A screen mast stands on the flat aluminium deck of a transport robot. Racks pass close over that deck, so nothing but the mast may rise above it. Please design the piece that joins the two; 800 a year.

Origin on the mast's axis at the deck's top, x across, y rearward:
- Mast: 96 × 47, with M6 screw ports at (±24, ±15)
- Deck: 12.7 thick, front edge at y −50. It may be machined, but must keep at least 3 of metal.
- Below the deck: a steel frame, x ±80, from y −25 rearward, that can take M6 threads. A 26 wide cable slot runs along its middle.
- Cable socket on the axis: needs a 24 hole and two M3 threads at x ±17.5

People push the screen rearward with 250 N, 1.04 m above the deck. The mast must come off from above.

The push makes 260 N m at the deck, and the joint must lie inside 12.7 mm. A flat plate sunk in a pocket does that: 6061, 9.53 mm thick, laser cut and drilled. It leaves 3.17 mm of deck beneath.

It is 160 × 54 mm with 14 mm corners. Four countersunk M6 at (±67, ±13) go down through the deck into the steel frame, clear of mast and cable slot. When the plate tips on its rear edge, the front pair pulls with about 2.9 kN a screw, well within an M6.

Four more M6 come up from below into the mast's ports, at up to 3.2 kN each. They are countersunk too, so the plate lies flat in its pocket. Mast and plate are joined first, then set down and screwed from above as one.

The 24 mm hole takes the socket, with its two M3 threads beside it.

The part in build123d (millimetres):

```python
"""Mast foot. Its underside lies at z = 0, so the deck's top is at z = 9.53."""

from build123d import *

SIDES = (1, -1)  # left, right
CLEAR = {3: 3.4, 4: 4.5, 5: 5.5, 6: 6.6, 8: 9}  # clearance holes
SINK = 2.24  # ISO 10642 head, in diameters
MAST_PORTS = [(s * 24, t * 15) for s in SIDES for t in SIDES]
FOOT_W = 160
FOOT_D = 54
FOOT_T = 9.53
FOOT_R = 14
HARNESS_D = 24
FOOT_SCREWS = [(s * 67, t * 13) for s in SIDES for t in SIDES]
SOCKET_SCREWS = [(s * 17.5, 0) for s in SIDES]


def lathe(*profile):
    """A solid of revolution about z, from points (diameter, z)."""
    return Solid.revolve(Face(Wire.make_polygon([(d / 2, 0, z) for d, z in profile])), 360, Axis.Z)


def drill(points, d, z, depth, sink=0.0, plane=Plane.XY):
    """Holes against the plane's z, from height z; sink: the diameter of a countersink."""
    mouth = [(sink, 0), (d, (d - sink) / 2)] if sink else [(d, 0)]
    tool = lathe((0, 0), *mouth, (d, -depth), (0, -depth))
    return [tool.moved(plane.location * Location((x, y, z))) for x, y in points]


UNDER = Plane((0, 0, 0), (1, 0, 0), (0, 0, -1))  # for holes from the underside

with BuildPart() as part:
    with BuildSketch():
        RectangleRounded(FOOT_W, FOOT_D, FOOT_R)
        Circle(HARNESS_D / 2, mode=Mode.SUBTRACT)
    extrude(amount=FOOT_T)
    add(drill(FOOT_SCREWS, CLEAR[6], FOOT_T, FOOT_T, SINK * 6), mode=Mode.SUBTRACT)
    add(drill(MAST_PORTS, CLEAR[6], 0, FOOT_T, SINK * 6, UNDER) + drill(SOCKET_SCREWS, 3, FOOT_T, FOOT_T), mode=Mode.SUBTRACT)

result = part.part
```
